Planet gears in a two-stage gearbox must not rub on the steel cages that carry them. A washer at each end of each planet keeps them apart.

- Pin through the washer: 10.01 mm.
- Planet: bore 13.02 mm, filled with needle rollers that the washer must also hold in. Its hardened end has a recess 16.2 mm wide and 0.3 mm deep.
- From recess floor to recess floor the planet is 1.8 mm shorter than the cage's window. Two washers share that space, and 0.2 mm of it must stay free.
- Speed: up to 1,600 rpm between planet and cage. Spur teeth, so hardly any end load.
- Grease lubrication for 15,000 hours.
- Twelve per gearbox: 24,000 a year.

At 24,000 a year a compound die pays for itself. It cuts bore and rim in one stroke, so they stay concentric. The strip is spring steel, already hardened, which resists the needle ends and needs no heat treatment after blanking. Tumbling takes off the burr, which would otherwise score the cage.

Thickness follows from the gap: (1.8 − 0.2) / 2 = 0.8 mm. The washer then stands 0.5 mm proud of its recess and keeps the gear's face off the cheek.

The 16 mm rim has 0.2 mm of play in the recess, which holds the washer central. The 10.2 mm bore clears the pin by the same amount. Between them the washer covers the needles and still overlaps the planet's end by about 1.5 mm all round.

The part in FreeCAD (millimetres):

```python
"""Thrust washer."""

import FreeCAD as App
import Part
from FreeCAD import Vector

WASHER_D = 16
WASHER_T = 0.8
WASHER_PLAY = 0.2
PIN_D = 10

WASHER_BORE = PIN_D + WASHER_PLAY

washer = Part.makeCylinder(WASHER_D / 2, WASHER_T).cut(
    Part.makeCylinder(WASHER_BORE / 2, WASHER_T)
)

result = washer
Part.show(result)
```
